- Holds a wheel's gearmotor in the side wall of a sealed plastic housing on an outdoor mower.
- Datum: the motor's axis on the wall's outer face, z outward.
- Wall: 43 mm hole, and four closed M5 inserts at ±27 across, ±22 up.
- Gearmotor: 42 mm across, goes in through the hole. Its face stands at z 12, with a 24 mm pilot 2 high, four M4 threads on radius 18 at 45°, and a 15 mm shaft.
- Shaft seal: 15 × 24 × 5.
- The gearmotor's four M4 screws go in from the wet side, each with a bonded seal, 4.5 × 7 × 1, under its head.
- A mudguard arm lies on the mount at z 5, with two M4 screws at ±11 across, 39 up.
- The wheel's turning hub begins at z 29; the wheel's middle is at z 48.
- Load: 400 N at the wheel's middle, 15 Nm peak torque.
- Hose water from outside. 6,000 a year.

Wheel load, motor heat and a precise seal seat call for metal, and 6,000 a year pays for a die. The mount is die-cast in A380, and only the 24 mm bore and the holes are machined, in one set-up. That bore takes both the gearbox's pilot and the shaft seal, so the two share an axis. A sharp outer end would shave the seal's rubber as it is pressed in, so the bore has a lead-in there, 0.7 mm long at 18°, cut in the same set-up. The other 4.3 mm of the seal's width sit in the full bore.

The form is a cup on a 5 mm flange. The cup lets the gearbox stand 12 mm outside the wall. Its floor is 4 mm thick, and a collar round the seal ends at z 21, clear of the wheel.

The wheel's moment is 400 N × 48 mm = 19.2 Nm. Two screws, 44 mm from the other pair, take about 220 N each. They sit on 8.5 mm high bosses.

A groove, 1.5 mm deep, holds a 48 × 2 O-ring round the wall's hole. The mudguard has two M4 threads in the flange. The walls lean 2 to 3° for the die. Sharp inside corners would wear the die and weaken the casting, so they are rounded: by 1 mm at the feet of the cup and the bosses, by 0.4 mm along the floor of the O-ring's groove, and by 0.5 mm at the collar's foot and round the cup's floor.

The cup's floor is 43.5 mm across, so that its radius clears the gearbox's edge by 0.27 mm. At 42.5 mm the radius would reach 0.23 mm under that edge and hold the gearbox off the floor; at 43 mm it would clear it by only 0.02 mm, less than a casting can promise. The collar is 27.2 mm across at its end, with a 1.6 mm wall. The radius at its foot stops 0.24 mm short of the gearbox screws' bonded seals, about as far as these can shift on their screws; a collar of 27.6 mm would leave 0.04 mm.

CAD program (build123d, mm):

```python
"""Motor mount. z runs outward from the housing's wall; cast gives it before it is drilled."""

import math
from build123d import *

FLANGE_RING = 48
RING_DEPTH = 1.5
CLEAR = {2.9: 3.3, 3: 3.4, 3.5: 4, 4: 4.5, 4.2: 4.7, 5: 5.5}
MUDGUARD_SCREWS = [(-11, 39), (11, 39)]  # across and above the axle
GEARBOX_D = 42
GEARBOX_Z = 12
GEARBOX_PILOT = 24
GEARBOX_SCREW_R = 18
MOUNT_T, MOUNT_HOLES, MOUNT_END, MOUNT_BOSS = 5, (27, 22), 16, 8.5
ROOT_R, FLOOR_R, GROOVE_R = 1, 0.5, 0.4  # inside corners: feet of the cup and bosses; collar's foot and cup's floor; O-ring's groove
SEAL_LEAD = (0.7, 18)  # length and angle of the bore's lead-in for the shaft seal


def polar(r, angle):
    return r * math.cos(math.radians(angle)), r * math.sin(math.radians(angle))


def ring_of(r, count, start=0):
    return [polar(r, start + 360 * k / count) for k in range(count)]


def slope(angle):
    return math.tan(math.radians(angle))


def corners_of(half_sizes, y=0):
    return [(i * half_sizes[0], y + j * half_sizes[1]) for i in (1, -1) for j in (1, -1)]


def both(half):
    """A whole outline from the corners of its half at positive x."""
    return [*half, *[(-c[0], *c[1:]) for c in reversed(half) if c[0]]]


def outline(corners, inset=0, z=0):
    """A closed wire through corners (x, y) or (x, y, radius), its sides moved in by inset."""
    points = [Vector(c[0], c[1], z) for c in corners]
    hand = math.copysign(1, sum(a.cross(b).Z for a, b in zip(points, points[1:] + points[:1])))
    turns = []
    for k, (corner, point) in enumerate(zip(corners, points)):
        a, b = (point - points[k - 1]).normalized(), (points[(k + 1) % len(points)] - point).normalized()
        point += Vector(-a.Y - b.Y, a.X + b.X) * (hand * inset / (1 + a.dot(b)))
        angle = math.atan2(a.cross(b).Z, a.dot(b))
        if len(corner) < 3 or not corner[2]:
            turns.append([point])
            continue
        r = max(corner[2] - inset * hand * math.copysign(1, angle), 0.4)
        reach = r * math.tan(abs(angle) / 2)
        turns.append([point - a * reach, point + (b - a).normalized() * r * (1 / math.cos(angle / 2) - 1), point + b * reach])
    edges = []
    for turn, following in zip(turns, turns[1:] + turns[:1]):
        if len(turn) == 3:
            edges.append(Edge.make_three_point_arc(*turn))
        edges.append(Edge.make_line(turn[-1], following[0]))
    return Wire(edges)


def prism(corners, z0, z1, draft=0, inset=0, at=Plane.XY):
    """The outline raised from z0 to z1, narrowing by the draft as it goes."""
    if draft and all(len(c) > 2 and c[2] for c in corners):
        return at * Solid.make_loft([outline(corners, inset, z0), outline(corners, inset + abs(z1 - z0) * slope(draft), z1)], ruled=True)
    solid = Solid.extrude(Face(outline(corners, inset, z0)), (0, 0, z1 - z0))
    if draft:
        solid = solid.draft([f for f in solid.faces() if abs(f.normal_at().Z) < 0.5], Plane((0, 0, z0), z_dir=(0, 0, z1 - z0)), draft)
    return at * solid


def spun(corners, inset=0, angle=360):
    """A section (r, z) turned about z."""
    return Solid.revolve(Plane.XZ * Face(outline(corners, inset)), angle, Axis.Z)


def peg(d, xy, root, tip, draft=0, at=Plane.XY):
    """A round boss or hole of diameter d at its tip, which widens by the draft toward its root."""
    base, length = Plane((xy[0], xy[1], root), x_dir=(1, 0, 0), z_dir=(0, 0, tip - root)), abs(tip - root)
    return at * (Solid.make_cone(d / 2 + length * slope(draft), d / 2, length, base) if draft else Solid.make_cylinder(d / 2, length, base))


def rooted(d, xy, floor, tip, draft, r):
    """A round boss of diameter d at its tip, whose root is rounded into a flat floor."""
    foot, under = d / 2 + abs(tip - floor) * slope(draft), floor - math.copysign(0.5, tip - floor)
    return Pos(*xy) * spun([(0, under), (foot + r + 0.1, under), (foot + r + 0.1, floor), (foot, floor, r), (d / 2, tip), (0, tip)])


def ring_groove(bore, face, way):
    """For an O-ring of that bore, sunk from a face along way."""
    r, floor = bore / 2, face + way * RING_DEPTH
    return spun([(r - 0.1, face), (r + 2.9, face), (r + 2.8, floor, GROOVE_R), (r, floor, GROOVE_R)])


MOUNT_PLAN = both([(34, -29, 7), (34, 27, 7), (17, 45.5, 6)])
cast = False
cup = GEARBOX_D / 2 + 0.75  # radius of the cup's floor, whose rounded corner clears the gearbox's edge
seat, end, (lead, lean) = GEARBOX_PILOT / 2, MOUNT_END + 5, SEAL_LEAD

with BuildPart() as mount:
    add(prism(MOUNT_PLAN, 0, MOUNT_T, 2))
    add([rooted(49.5, (0, 0), MOUNT_T, MOUNT_END, 2, ROOT_R), rooted(27.2, (0, 0), MOUNT_END, end, 2, FLOOR_R),
         *[rooted(10, xy, MOUNT_T, MOUNT_BOSS, 3, ROOT_R) for xy in corners_of(MOUNT_HOLES)]])
    add(spun([(0, 0), (cup + GEARBOX_Z * slope(2.5), 0), (cup, GEARBOX_Z, FLOOR_R), (0, GEARBOX_Z)]), mode=Mode.SUBTRACT)
    add(ring_groove(FLANGE_RING, 0, 1), mode=Mode.SUBTRACT)
    if cast:
        add(peg(GEARBOX_PILOT - 2, (0, 0), GEARBOX_Z, MOUNT_END + 5, 3), mode=Mode.SUBTRACT)
    else:
        add([spun([(0, 0), (seat, 0), (seat, end - lead), (seat + lead * slope(lean), end), (0, end)]), *[peg(CLEAR[5], xy, 0, 12) for xy in corners_of(MOUNT_HOLES)], *[peg(4, xy, 0, 12) for xy in MUDGUARD_SCREWS],
             *[peg(CLEAR[4], xy, GEARBOX_Z, 20) for xy in ring_of(GEARBOX_SCREW_R, 4, 45)]], mode=Mode.SUBTRACT)

result = mount.part
```
